This is the left side of a patrol robot's body, from nose to tail, 100 a year. It keeps wheel spray off the electronics. Distances are from centre line, drive axle and floor.

- Drive tyre: 400 mm, 90 mm wide, centred 275 mm out. Its bearing flange, 128 mm across and 200 mm up, stands in the wall's plane; the body is lowered over it.
- Frame: outer face 197 mm out, with a plate 140 mm square behind the bearing flange. Foam and sealant shut the gap between frame and wall.
- Top edge meets the deck panel at 484 mm. The nose is upright 245 mm ahead, from 208 up to 360 mm, then slopes to the deck 104 mm ahead. Below 208 mm the chin slopes back at 45°.
- Tail wall: 532 mm back, ending 205 mm out.
- Caster: swivel 188 mm out, 420 mm back, trail 55 mm, tyre 210 mm, turning freely.
- Behind the wheel: 80 mm fan (M4 on 71.5 mm square), 192 mm back, 392 mm up, whose 77 mm filter comes out from outside.
- Controls: reached from 335 to 488 mm back, 358 to 440 mm up.
- Two M18 sensors 474 mm back, 333 and 307 mm up.
- Cover over the fan opening: held by three M4 clinch nuts in 5.4 mm holes, one 108 mm back and 438 mm up, two 170 and 246 mm back and 330 mm up.
- Sensor leads: two grommets in 10 mm holes, one 130 mm ahead and 430 mm up, one 143 mm ahead and 407 mm up.

The wall must be narrow beside the tyre and can be wide behind it. One blank of 2 mm 5052 with three bends does both, and saves seams where spray hits hardest. The front part stands 203 mm out, its inner face 4 mm clear of the frame and its outer face about 27 mm from the tyre. Behind the wheel it turns out at 45° to 245 mm, which gives room inside for the controls. At the tail it wraps round an 18 mm radius to meet the tail wall.

A notch 136 mm wide, open below, lets the wall drop over the bearing flange. The rear lower edge rises from 160 to 228 mm, so the caster's tyre swings out beneath it with some 8 mm to spare where it is closest, under the 45° part.

The fan opening is 104 x 94 mm with its corners cut off. The filter passes through it, and the corners keep metal for the fan's screws. The controls get a rectangular opening with room for a hinge, and the sensors get 18.4 mm holes.

The model, in FreeCAD:

```python
"""Left wall."""

import math
import FreeCAD as App
import Part
from FreeCAD import Vector

X, Z = Vector(1, 0, 0), Vector(0, 0, 1)
SIDES = (1, -1)
CLEAR = {3: 3.4, 4: 4.5, 5: 5.5, 6: 6.6, 8: 9, 10: 11}
TYRE_D = 400
AXLE_Z = TYRE_D / 2
SKIN = 2
WELL_X = 203
FLANK_X = 245
NOSE_Y, TOP_Y, WELL_Y, TAIL_Y = -245, -104, 258, 532
CHIN_Z = 208
BROW_Z = 360
TOP_Z = 486
WELL_Z = 160
FLANK_Z = 228
TAIL_R = 18
TAIL_HALF = 205
SLOPE = (TOP_Z - BROW_Z) / (TOP_Y - NOSE_Y)
FLANK_Y = WELL_Y + FLANK_X - WELL_X
SONAR_D = 18
SONAR_PITCH = 26
GROMMET_HOLE = 10
HATCH_Y = (335, 488)
HATCH_Z = (358, 440)
HINGE_GAP = 3.5
VENT_AT = (192, 392)
VENT = (110, 100)
FAN_HOLES = 71.5
VENT_COVER_HOLES = ((-84, 46), (-22, -62), (54, -62))
FLOOR_SENSOR = (22, 14, 12)
ARCH_SENSOR_AT, ARCH_AIM, ARCH_SPLAY, ARCH_REACH = (-157, 388), 37, 16, 22
FRAME_TOP = TOP_Z - SKIN


def prism(points, way):
    """A polygon through 3D points, extruded by a vector."""
    return Part.Face(Part.makePolygon(points + points[:1])).extrude(way)


def drill(shape, d, places):
    """Holes along x through the sheet, from places on its outer face."""
    return shape.cut([Part.makeCylinder(d / 2, SKIN + 2, Vector(x - SKIN - 1, y, z), X) for x, y, z in places])


def bend(x, y, z, centre_x, angle):
    """A bend about a vertical axis, from the sheet's edge at y, with its outer face at x."""
    edge = [Vector(x, y, z), Vector(x, y, FRAME_TOP), Vector(x - SKIN, y, FRAME_TOP), Vector(x - SKIN, y, z)]
    face = Part.Face(Part.makePolygon(edge + edge[:1]))
    return face.revolve(Vector(centre_x, y, 0), Z if angle > 0 else -Z, abs(angle))


# The sensor's lead meets the wall behind its tilted seat
splay, aim = math.radians(ARCH_SPLAY), math.radians(ARCH_AIM)
LEAD = ARCH_REACH * math.sin(splay) + (FLOOR_SENSOR[2] + 8 - SKIN) * math.cos(splay)
ARCH_GROMMET = (WELL_X, ARCH_SENSOR_AT[0] + LEAD * math.sin(aim), ARCH_SENSOR_AT[1] + LEAD * math.cos(aim))
FLANK_SONARS = [(FLANK_X, 474, 333 - k * SONAR_PITCH) for k in (0, 1)]
WALL_GROMMET = (WELL_X, -130, 430)


def side_wall():
    """Wheel well, flank and tail corner, with a notch that drops over the bearing housing."""
    top, front, under = FRAME_TOP, NOSE_Y + SKIN, SKIN * math.hypot(1, SLOPE)
    low = FLANK_Z - 36

    # Setbacks of the flat sheets from the two 45 degree bends, inside radius SKIN
    flank_back = 2 * SKIN * math.tan(math.radians(22.5))
    well_back = SKIN * math.tan(math.radians(22.5))
    flank_y, well_y = FLANK_Y + flank_back, WELL_Y - well_back
    flank_low = low + (FLANK_Z - low) * flank_back / 50
    tail_back = TAIL_R + SKIN

    flank = prism([Vector(FLANK_X, y, z) for y, z in (
        (flank_y, flank_low), (flank_y, top), (TAIL_Y - tail_back, top),
        (TAIL_Y - tail_back, FLANK_Z), (FLANK_Y + 50, FLANK_Z))], Vector(-SKIN, 0, 0))

    # Slanted sheet between flank and well
    a = flank_back / math.sqrt(2)
    b = well_back / math.sqrt(2)
    fall = (low - WELL_Z) / (FLANK_X - WELL_X)
    slant_low = WELL_Z + b * fall
    slant = prism([
        Vector(FLANK_X - a, FLANK_Y - a, low - a * fall),
        Vector(FLANK_X - a, FLANK_Y - a, top),
        Vector(WELL_X + b, WELL_Y + b, top),
        Vector(WELL_X + b, WELL_Y + b, slant_low)],
        Vector(-1, 1, 0) * (SKIN / math.sqrt(2)))

    crown = (TOP_Y + (under - SKIN) / SLOPE, top)
    brow = (front, BROW_Z + SKIN * SLOPE - under)
    arch = [(-68, AXLE_Z + 68), (68, AXLE_Z + 68)]
    well = prism([Vector(WELL_X, y, z) for y, z in (
        (well_y, WELL_Z), (well_y, top), crown, brow, (front, CHIN_Z + 2),
        (front + CHIN_Z + 2 - WELL_Z, WELL_Z), (-68, WELL_Z), *arch, (68, WELL_Z))], Vector(-SKIN, 0, 0))
    for r, corners in ((4, [crown, brow]), (50, arch)):
        middles = [Vector(WELL_X - SKIN / 2, y, z) for y, z in corners]
        well = well.makeFillet(r, [e for e in well.Edges if any((e.CenterOfMass - m).Length < 0.01 for m in middles)])

    tail = prism([Vector(x, TAIL_Y, z) for x, z in (
        (FLANK_X - tail_back, FLANK_Z), (FLANK_X - tail_back, top), (TAIL_HALF, top), (TAIL_HALF, FLANK_Z))],
        Vector(0, -SKIN, 0))

    bends = [
        bend(FLANK_X, flank_y, flank_low, FLANK_X - 2 * SKIN, -45),
        bend(WELL_X, well_y, slant_low, WELL_X + SKIN, -45),
        bend(FLANK_X, TAIL_Y - tail_back, FLANK_Z, FLANK_X - tail_back, 90)]
    sheet = flank.multiFuse([slant, well, tail] + bends).removeSplitter()
    sheet = drill(sheet, SONAR_D + 0.4, FLANK_SONARS)
    return drill(sheet, GROMMET_HOLE, [WALL_GROMMET, ARCH_GROMMET])


wall = side_wall()

hatch = Part.makeBox(SKIN + 2, HATCH_Y[1] - HATCH_Y[0] + HINGE_GAP, HATCH_Z[1] - HATCH_Z[0],
                     Vector(FLANK_X - SKIN - 1, HATCH_Y[0] - HINGE_GAP, HATCH_Z[0]))
hatch = hatch.makeFillet(2, [e for e in hatch.Edges if e.BoundBox.XLength > 1])
wall = wall.cut(hatch)

u, v, c = VENT[0] / 2 - 3, VENT[1] / 2 - 3, 38
opening = [(u, v - c), (u - c, v), (c - u, v), (-u, v - c), (-u, c - v), (c - u, -v), (u - c, -v), (u, c - v)]
wall = wall.cut(prism([Vector(WELL_X - SKIN - 1, VENT_AT[0] + i, VENT_AT[1] + j) for i, j in opening],
                      Vector(SKIN + 2, 0, 0)))

wall = drill(wall, CLEAR[4], [(WELL_X, VENT_AT[0] + i * FAN_HOLES / 2, VENT_AT[1] + j * FAN_HOLES / 2)
                              for i in SIDES for j in SIDES])
wall = drill(wall, 5.4, [(WELL_X, VENT_AT[0] + i, VENT_AT[1] + j) for i, j in VENT_COVER_HOLES])

result = wall
Part.show(result)
```
